This pinion takes the drive from a small servo motor, at up to 27,000 rpm and 0.0096 N·m, into the first wheel of a greased gear train. Heights count from the motor's mounting face: its 1.5 mm plain shaft ends at 4.25 mm, its front boss ends at 1.2 mm, and the wheel's teeth lie from 2.7 to 3.6 mm, with 32 teeth of module 0.3, 20° pressure angle and −0.45 profile shift, on an axis 6.15 mm away. Fitted to the motor beforehand, it must pass a 5.4 mm hole; the yearly need is 50,000.

The centre distance fixes the count: 2 x 6.15 / 0.3 − 32 = 9 teeth. So few teeth would be undercut, and a shift of +0.45 nearly removes that while matching the wheel's −0.45.

Tooth force is only 0.0096 / 0.00135 = 7 N. Free-cutting brass C360 bears this, and it turns and hobs quickly from rod without heat treatment.

The shaft has no flat, so the pinion is held by a press fit: the bore is reamed to 1.48 mm, nominally 0.02 mm tight. That leaves 0.37 mm of brass under the tooth roots. At 2.7 mm long it grips much more shaft than the 0.9 mm mesh needs, ends flush with the shaft and clears the boss by 0.35 mm. Its 3.5 mm tip diameter passes the hole easily.

The part in CadQuery (millimetres):

```python
"""Motor pinion. Its origin is the middle of its lower face, 1.55 above the motor's mounting face.
Heights in pinion_z count from the underside of the servo's case, 21.2 below the mounting face."""

from math import acos, cos, degrees, pi, radians, sin, tan
import cadquery as cq

motor_shaft_d = 1.5
module, teeth, shift, tip_d = 0.3, 9, 0.45, 3.5  # on the motor
pressure_angle, backlash = 20, 0.015  # the backlash comes off every tooth
pinion_z = (22.75, 25.45)
shaft_press = 0.02
gear_chamfer = 0.1


def polar(length, angle):
    return (length * cos(radians(angle)), length * sin(radians(angle)))


def toothed():
    """The outline of an involute gear, with one tooth on +X. The hob's root fillets are left out"""
    pressure = radians(pressure_angle)
    root_d = module * (teeth - 2.5 + 2 * shift)
    pitch_r, tip_r, root_r = module * teeth / 2, tip_d / 2, root_d / 2
    base_r = pitch_r * cos(pressure)
    mid_r = (base_r + tip_r) / 2
    thick = module * (pi / 2 + 2 * shift * tan(pressure)) - backlash
    step = 360 / teeth

    def flank(r, side, tooth):
        roll = acos(min(base_r / r, 1))
        half = thick / (2 * pitch_r) + tan(pressure) - pressure - tan(roll) + roll
        return polar(r, tooth * step + side * degrees(half))

    outline = cq.Workplane("XY").moveTo(*flank(root_r, -1, 0))
    for k in range(teeth):
        outline = (
            outline.lineTo(*flank(base_r, -1, k))
            .threePointArc(flank(mid_r, -1, k), flank(tip_r, -1, k))
            .threePointArc(polar(tip_r, k * step), flank(tip_r, 1, k))
            .threePointArc(flank(mid_r, 1, k), flank(base_r, 1, k))
            .lineTo(*flank(root_r, 1, k))
            .threePointArc(polar(root_r, (k + 0.5) * step), flank(root_r, -1, k + 1))
        )
    return outline.close()


tip, bore, c = tip_d / 2, (motor_shaft_d - shaft_press) / 2, gear_chamfer
length = pinion_z[1] - pinion_z[0]
profile = [(tip, 0), (tip, length - c), (tip - c, length)]

blank = (
    cq.Workplane("XZ")
    .polyline([*profile, (bore + c, length), (bore, length - c), (bore, c), (bore + c, 0)])
    .close()
    .revolve(360, (0, 0, 0), (0, 1, 0))
)
pinion = blank.intersect(toothed().extrude(length))

result = pinion
```
